This bracket hangs a drone's tail motor from its tilt shaft and swings with it from straight down to straight aft. With the tilt axis as datum and the motor hanging: the shaft is 10 mm thick, ground to g6, and drives through a 3 mm cross pin that lies fore and aft; the bearing cheeks beside the bracket stand 9.6 mm apart and are round below and behind the axis, with 10.8 mm radius. Ahead of it their underside runs on flat, 10.8 mm down, and their upper rear corner is square: on these two the bracket stops, about 1 degree past each end of its swing. The motor's base has four M3 threads on a 25 mm circle, centred under the axis. A small tail cone is fixed behind it with an M3 screw, 20 mm aft. The rotor pushes toward the axis with 22 N, the shaft brings 2.2 N m, and fast tilting adds 2.1 N m across the axis. Every millimetre between axis and motor costs ground clearance. It works in snow, and we need 30 a year.

Ground clearance asks for the shortest drop, so the motor plate passes just under the cheeks: its upper face is 11 mm from the axis, 0.2 mm clear of their 10.8 mm radius. Nothing may stand above that face there, hence countersunk screws for the motor, sunk in a 4 mm plate.

The hub is 9 mm wide, with 0.3 mm to each cheek, and just fits between the screw heads. Round the 10 mm bore it has 4 mm of metal. Where it meets the plate it is 18 mm long, and 2.1 N m across its 9 mm width gives only 9 MPa. The cross pin carries 2.2 N m as 220 N on each side of the shaft.

I mill it from 7075-T6 and ream the bore, as a slack fit here would let the rotor rock. The plate runs on to 23.5 mm behind the axis with an M3 thread for the cone. Anodising guards it against the wet. The bore is plugged meanwhile and greased at assembly, as a layer of 10 µm would narrow it by about as much, and the shaft may have only 5 µm of room.

The model, in CadQuery:

```python
"""Tail cradle. The motor hangs below it."""

import math
import cadquery as cq

SHAFT_D = 10
LEAD_IN = 0.3
CRADLE_HALF = 13
CRADLE_UNDER = 11
CRADLE_TOP = 15
SPRING_PIN = (3, 1.8, 16)
HUB_HALF, HUB_R, TAIL_PLATE, CONE_SCREW = 4.5, 9, -23.5, -20
MOTOR_PCD = 25
CLEAR_M3 = 3.4
SINK_M3 = 6.72

MOTOR_PITCH = MOTOR_PCD * math.cos(math.radians(45))

plate = (
    cq.Workplane(origin=(TAIL_PLATE, 0, -CRADLE_TOP))
    .box(CRADLE_HALF - TAIL_PLATE, 2 * CRADLE_HALF, CRADLE_TOP - CRADLE_UNDER, centered=(False, True, False))
    .edges("|Z")
    .fillet(1)
    .faces(">Z")
    .workplane(origin=(0, 0, 0))
    .rarray(MOTOR_PITCH, MOTOR_PITCH, 2, 2)
    .cskHole(CLEAR_M3, SINK_M3, 90)
    .faces(">Z")
    .workplane(origin=(0, 0, 0))
    .pushPoints([(CONE_SCREW, 0)])
    .hole(3)  # M3, cone
)

hub = (
    cq.Workplane("XZ")
    .moveTo(-HUB_R, -CRADLE_UNDER)
    .lineTo(HUB_R, -CRADLE_UNDER)
    .lineTo(HUB_R, 0)
    .threePointArc((0, HUB_R), (-HUB_R, 0))
    .close()
    .extrude(HUB_HALF, both=True)
    .cut(cq.Workplane("XZ").circle(SHAFT_D / 2).extrude(HUB_HALF + 1, both=True))  # H7
    .faces(">Y")
    .edges("%CIRCLE")
    .edges(cq.selectors.RadiusNthSelector(0))
    .chamfer(LEAD_IN)
    .cut(cq.Workplane("YZ").circle(SPRING_PIN[0] / 2).extrude(HUB_R + 1, both=True))
)

result = plate.union(hub)
```
